Students must watch the worm, cords and pulleys in the palm of a prosthetic hand without touching them, and this cover closes that palm. Measured from the middle of the wrist edge (x sideways, z to the fingers), it lies on a flat rim, 65 mm wide at the wrist and 92 mm at the palm, which ends at z 125 against a block that is flush there. The rim widens from z 41 on the little finger's side (negative x), by a hollow arc of 28 mm radius and a round one of 22 mm, and from z 38 on the index finger's side, by 28 and 7 mm. Its opening is 80 mm wide from z 86 up. The rim has M2.5 screws at x/z ±28.5/10, ±28.5/30, −40/68.5, 41/84.5 and ±41/114.5, and 2.5 mm pegs, 1.8 mm high, at ±28.7/20. Gripped objects press it with 40 N near z 86, and moving screws pass 1 mm below it. In an emergency, long-nose pliers must reach an 8.6 mm spool flange at −3.5/38, whose screw head lies 1.5 mm below the rim's plane; a 12 mm fingertip must not. Ten are needed a year.

The cover has to be clear and must not crack when something hard is gripped, so it is polycarbonate rather than acrylic. A flat 3 mm sheet can be routed to the rim's outline without a mould, and its edges are scraped smooth. A laser would char and yellow polycarbonate of this thickness.

The sheet runs to z 126.5, so its top edge laps the block by 1.5 mm and is held up there as well as along both sides. The eight screw holes are 3 mm, with 0.5 mm of play. The two peg holes are 2.9 mm, a little closer, so the pegs set the position.

The pliers get a slot 10 mm wide and 18 mm long, which leaves 4.7 mm for a jaw at each end of the flange. A 12 mm fingertip dips 2.7 mm into it. The screw head is 3 + 1.5 = 4.5 mm down, so it stays 1.8 mm out of reach. 
Resting freely on an 80 mm square opening, a 2 mm sheet (2350 MPa) sags by about 1.6 mm under the 40 N, 0.6 mm more than the 1 mm below, and the rim's screws stand too near the opening's edge to clamp it flat. So it can touch the moving screws. The sheet is therefore 3 mm thick, which cuts the sag to 1.6 × (2/3)³, or about 0.5 mm. That sag is still to be tested against the 1 mm. The extra millimetre stands outward, so in a fist the little, ring and index fingertips land on the cover or its screws about 2° of bend sooner; the fingers' designer is asked to take that off their middle joints' bend in a fist.

The model, in CadQuery:

```python
"""Palm cover. Keeps fingers and gripped things out of the worm, the cords and the pulleys, and leaves them in view; y runs to the fingers, where the brief has z, and z = 0 lies on the rim."""

import math
import cadquery as cq

PALM_LENGTH = 125
PALM_HALF = 46
WRIST_HALF = 32.5
LITTLE_FLARE = (41, 28, 22)  # where the wrist starts to widen, hollow radius, round radius
INDEX_FLARE = (38, 28, 7)
RIM_HOLE = 3
RIM_HOLES = [(-28.5, 10), (28.5, 10), (-28.5, 30), (28.5, 30), (-40, 68.5), (41, 84.5), (-41, 114.5), (41, 114.5)]
PALM_COVER, PALM_COVER_LAP, PALM_COVER_ROUND = 3, 1.5, 2  # clear sheet, too stiff to sag onto the moving screws; its top edge laps the knuckle block and bears on it
COVER_PEG_Z = 20
COVER_PEG_HOLE = 2.9
RELEASE_SLOT, RELEASE_WIDTH = 18, 10  # in the palm cover, over the spool: long-nose pliers pass it on both sides of the flange, but no finger
WRIST_X = 28.7
MOTOR_X = -13.5
MODULE = 0.4
WHEEL_TEETH = 34
WORM_PITCH_D = 6.4
SPOOL_X = MOTOR_X + (WORM_PITCH_D + MODULE * WHEEL_TEETH) / 2
SPOOL_Z = 38
SIDES = (-1, 1)


def flare_angle(flare):
    return math.acos(1 - (PALM_HALF - WRIST_HALF) / (flare[1] + flare[2]))


def flare_end(flare):
    return flare[0] + (flare[1] + flare[2]) * math.sin(flare_angle(flare))


def flare_turn(side, flare):
    """Where the hollow arc runs into the round arc."""
    angle = flare_angle(flare)
    return (side * (WRIST_HALF + flare[1] * (1 - math.cos(angle))), flare[0] + flare[1] * math.sin(angle))


def palm_outline(plane, length):
    """Wrist, both flares and palm, as seen from the palm side."""
    return (
        cq.Workplane(plane)
        .moveTo(-WRIST_HALF, 0)
        .lineTo(WRIST_HALF, 0)
        .lineTo(WRIST_HALF, INDEX_FLARE[0])
        .tangentArcPoint(flare_turn(1, INDEX_FLARE), relative=False)
        .tangentArcPoint((PALM_HALF, flare_end(INDEX_FLARE)), relative=False)
        .lineTo(PALM_HALF, length)
        .lineTo(-PALM_HALF, length)
        .lineTo(-PALM_HALF, flare_end(LITTLE_FLARE))
        .tangentArcPoint(flare_turn(-1, LITTLE_FLARE), relative=False)
        .tangentArcPoint((-WRIST_HALF, LITTLE_FLARE[0]), relative=False)
        .close()
    )


cover = (
    palm_outline("XY", PALM_LENGTH + PALM_COVER_LAP)
    .extrude(PALM_COVER)
    .edges("|Z")
    .edges("<Y or >Y")
    .fillet(PALM_COVER_ROUND)
)
cover = (
    cover.faces(">Z")
    .workplane(origin=(0, 0, 0))
    .pushPoints(RIM_HOLES)
    .hole(RIM_HOLE)
    .pushPoints([(side * WRIST_X, COVER_PEG_Z) for side in SIDES])
    .hole(COVER_PEG_HOLE)
    .pushPoints([(SPOOL_X, SPOOL_Z)])
    .slot2D(RELEASE_SLOT, RELEASE_WIDTH, 90)
    .cutThruAll()
)

result = cover
```
